The upper arm of a welding robot is a straight hollow link between two end flanges, whose shoulders face each other 265 mm apart. Each flange offers a sleeve 82.9 mm in diameter and 30 mm long, with two opposite holes for 4 mm pins, 12 mm from its shoulder. The holes of both flanges lie in one plane through the link's axis. A hard stop of the shoulder joint loads the link with up to 384 N m in bending. Wires run through it, and a hose holder is strapped round the outside. The workshop air carries dust and weld spatter, and 300 links are needed a year.

Bending asks for a large diameter rather than a thick wall, so the link is a 6061-T6 tube, 88 mm across with a 3 mm wall, sawn to 267 mm and painted. Drawn tube isn't true enough for a glued seat. Both ends are therefore faced, which brings the tube to 265 mm, and bored to 83 mm, which leaves 0.05 mm of glue all round the sleeves. The bores are 31 mm deep, 1 mm more than the sleeves, so the tube's ends meet the flange shoulders and set the length.

The bored ends are the weak sections, with 2.5 mm of wall. There 384 N m gives 384,000 / 13,960 mm³ = 28 MPa, before the pin holes. Two 4 mm holes at each end take the pins that clock the flanges. A small chamfer at each mouth leads the sleeve in.

The part in CadQuery (millimetres):

```python
"""Upper tube."""

import cadquery as cq

UPPER_ARM = 425
LEAD = 0.5
UPPER_TUBE_D, UPPER_TUBE_WALL, UPPER_SEAT, UPPER_COLLAR, UPPER_LAP = 88, 3, 83, 20, 30
LAP_PIN_D = 4
LAP_PIN_Z = 12
LARGE_PORT = 60
UPPER_TUBE_L = UPPER_ARM - 2 * (LARGE_PORT + UPPER_COLLAR)


def link_tube(d, wall, seat, lap, length):
    """Both ends are faced and bored, so that the laps sit true."""
    bore, depth = d / 2 - wall, lap + 1
    profile = [
        (seat / 2 + LEAD, 0), (d / 2, 0), (d / 2, length), (seat / 2 + LEAD, length),
        (seat / 2, length - LEAD), (seat / 2, length - depth), (bore, length - depth - 1),
        (bore, depth + 1), (seat / 2, depth), (seat / 2, LEAD),
    ]
    holes = (
        cq.Workplane("YZ")
        .pushPoints([(0, LAP_PIN_Z), (0, length - LAP_PIN_Z)])
        .circle(LAP_PIN_D / 2)
        .extrude(d, both=True)
    )
    return cq.Workplane("XZ").polyline(profile).close().revolve(360, (0, 0), (0, 1)).cut(holes)


result = link_tube(UPPER_TUBE_D, UPPER_TUBE_WALL, UPPER_SEAT, UPPER_LAP, UPPER_TUBE_L)
```
